Background: the rim joins tyre, motor magnets and two side covers of a robot's drive wheel, 150 mm in diameter. Positions are from the mid-plane, outboard positive, in mm.

- Tyre: bonded on a seat 126 across and 32 wide, centred.
- Magnet ring: 108 outside, 22 wide, centred, bonded in. It runs 0.6 from the stator, so it must be true to the covers.
- Outboard cover: spigot 108, 2 long, against the face at 16.
- Inboard cover: spigot 104, 2 long, against the face at −16.
- Each cover has six M4 × 12 countersunk screws on a 117 circle, 6 of their length in the rim; the inboard six are turned by 30°.
- Load: 310 N radially; 12 N m peak motor torque; 6 N m of braking through the outboard cover.
- Quantity: 1,000 a year.

With only 0.6 mm between magnets and stator, the bores' run-out decides how this part is made. It is turned from 6061 tube, and both bores are cut in one chucking, so magnet ring and cover spigots share an axis.

The main bore is 108 mm and runs in from the outboard face. It ends 11 mm inboard of the mid-plane at a lip of 104 mm bore. The magnet ring is pushed against this lip and is then centred over the stator without a gauge. The lip's own bore locates the inboard cover.

Between 108 and 126 mm the wall is 9 mm thick. That leaves 2.5 mm on each side of an M4 thread on the 117 mm circle. The threads are 10 mm deep, more than the screws use. At that radius the brake's 6 N m is only about 103 N, shared by six screws.

The edges at both faces have a 0.5 mm chamfer, which leads in tyre, ring and covers.

CAD program (build123d, mm):

```python
"""Wheel rim."""

import math
from build123d import *

PITCH = {3: 0.5, 4: 0.7, 5: 0.8, 6: 1.0, 8: 1.25}
HUB_OD, HUB_ID, HUB_W, HUB_SCREW_R, HUB_SCREWS = 126, 108, 32, 58.5, 6
HUB_LIP_D, ROTOR_W = 104, 22  # the magnet ring is bonded against this lip of the rim


def sind(a):
    return math.sin(math.radians(a))


def cosd(a):
    return math.cos(math.radians(a))


def rounded(corners):
    """A sketch through corners (x, y) or (x, y, radius)."""
    with BuildSketch() as outline:
        area = sum(p[0] * q[1] - p[1] * q[0] for p, q in zip(corners, [*corners[1:], corners[0]]))
        Polygon(*[c[:2] for c in (corners if area > 0 else corners[::-1])], align=None)
        for x, y, r in (c for c in corners if len(c) > 2 and c[2] > 0):
            fillet(outline.vertices().sort_by_distance((x, y, 0))[0], r)
    return outline.sketch


def turned(profile):
    """A solid of revolution about z through corners (radius, z) or (radius, z, fillet)."""
    with BuildPart() as solid:
        with BuildSketch(Plane.XZ):
            add(rounded(profile))
        revolve(axis=Axis.Z)
    return solid.part


def tapped(d, depth):
    """A blind thread with its core hole three pitches deeper."""
    core, deep = round(d - PITCH[d], 1) / 2, depth + 3 * PITCH[d]
    return turned([(0, 0), (d / 2, 0), (d / 2, -depth), (core, -depth), (core, -deep), (0, -deep - 0.6 * core)])


def hub_holes(side):
    return [(HUB_SCREW_R * cosd(a), HUB_SCREW_R * sind(a)) for a in (360 / HUB_SCREWS * (k + (side < 0) / 2) for k in range(HUB_SCREWS))]


RIM_OUTSIDE = [(HUB_OD / 2 - 0.5, -HUB_W / 2), (HUB_OD / 2, 0.5 - HUB_W / 2), (HUB_OD / 2, HUB_W / 2 - 0.5), (HUB_OD / 2 - 0.5, HUB_W / 2)]
RIM_INSIDE = [(HUB_ID / 2 + 0.5, HUB_W / 2), (HUB_ID / 2, HUB_W / 2 - 0.5), (HUB_ID / 2, -ROTOR_W / 2), (HUB_LIP_D / 2, -ROTOR_W / 2), (HUB_LIP_D / 2, 0.5 - HUB_W / 2), (HUB_LIP_D / 2 + 0.5, -HUB_W / 2)]

with BuildPart() as rim:
    add(turned(RIM_OUTSIDE + RIM_INSIDE))
    with Locations(*[Location((x, y, s * HUB_W / 2), (90 - 90 * s, 0, 0)) for s in (-1, 1) for x, y in hub_holes(s)]):
        add(tapped(4, 10), mode=Mode.SUBTRACT)

result = rim.part
```
